- Carries 32 A from a busway bar down into one pole of a switch, whose moving contact grips it directly.
- Datum: the switch's shaft axis; x right, z up, seen from the front.
- Upper end: enters a bar slot for 2 × 23 mm, centred at x −24.5; tip at z 78.5.
- Held by a moulded chamber: its roof wall lies from z 47.5 to 50, and its left wall's inner face at x −37.5.
- Moving contact: two spring leaves that grip a 2 mm thickness between radius 18 and 28. They arrive from below and stop level with the axis, on the left. Arc plates wait at the lower left.
- When open, the leaves' hub, of radius 13.5, must stay at least 5.5 mm away.
- The push into the bar slot must not shift the blade.
- 12,000 a year.

One flat piece of 2 mm copper can be both plug and switch contact, so there is no joint between them. ETP copper conducts well, and silver plating keeps both rubbing faces clean. At 12,000 a year a blanking tool makes the outline in one stroke.

The upper part is 23 mm wide. Below it the tail narrows to 16 mm: 32 mm², or 1 A/mm². Its inner edge lies at x −20, 6.5 mm from the open hub.

The lower end slopes from 4 mm below the axis at the inner edge to 9 mm at the leaves' outer radius. As the leaves swing down, they leave the copper last at that outer horn, close to the arc plates.

A 3 mm notch in either edge grips the chamber's roof wall and takes the push of plugging in. The tip is bevelled from both sides to 1 mm, so that it finds its slot.

The part in FreeCAD (millimetres):

```python
"""Contact blade, drawn flat about the shaft axis: x right, y up (the brief's z), z through the thickness toward the front."""

import FreeCAD as App
import Part
from FreeCAD import Vector

BLADE_X, BLADE_W, BLADE_TOP, BLADE_BEVEL = -41, 23, 126.5, 0.5
COPPER = 2
SHAFT_X = -16.5
SHAFT_Z = 48
TOP = 50
WALL = 2.5
KNIFE_R = 20
LINE_LAP = 4
HORN = 5
LEAF_R = 28


def centred(x, y, w, h):
    x0, y0, x1, y1 = x - w / 2, y - h / 2, x + w / 2, y + h / 2
    return [(x0, y0), (x1, y0), (x1, y1), (x0, y1)]


def prism(points, direction):
    """Extrudes the closed outline through these 3D points."""
    return Part.Face(Part.makePolygon(points + points[:1])).extrude(direction)


def pad(points, z0, z1, r):
    """A boss or pocket with this outline and corner radius."""
    solid = prism([Vector(x, y, z0) for x, y in points], Vector(0, 0, z1 - z0))
    corners = [e for e in solid.Edges if e.BoundBox.ZLength > (z1 - z0) / 2]
    return solid.makeFillet(r, corners)


x = BLADE_X - SHAFT_X
left, right, top = x - BLADE_W / 2, x + BLADE_W / 2, BLADE_TOP - SHAFT_Z

# its tail is the switch's line contact
blade = pad([(left, top), (left, -LINE_LAP - HORN), (-LEAF_R, -LINE_LAP - HORN), (-KNIFE_R, -LINE_LAP), (-KNIFE_R, 32), (right, 40), (right, top)], 0, COPPER, r=1)
for edge in (left, right):
    blade = blade.cut(pad(centred(edge, TOP - WALL / 2, 6, WALL + 0.2), 0, COPPER, r=0.5))
for z, s in ((0, 1), (COPPER, -1)):  # lead-in
    wedge = [Vector(left - 1, top, z), Vector(left - 1, top, z + s * BLADE_BEVEL), Vector(left - 1, top - 1, z)]
    blade = blade.cut(prism(wedge, Vector(BLADE_W + 2, 0, 0)))

result = blade
Part.show(result)
```
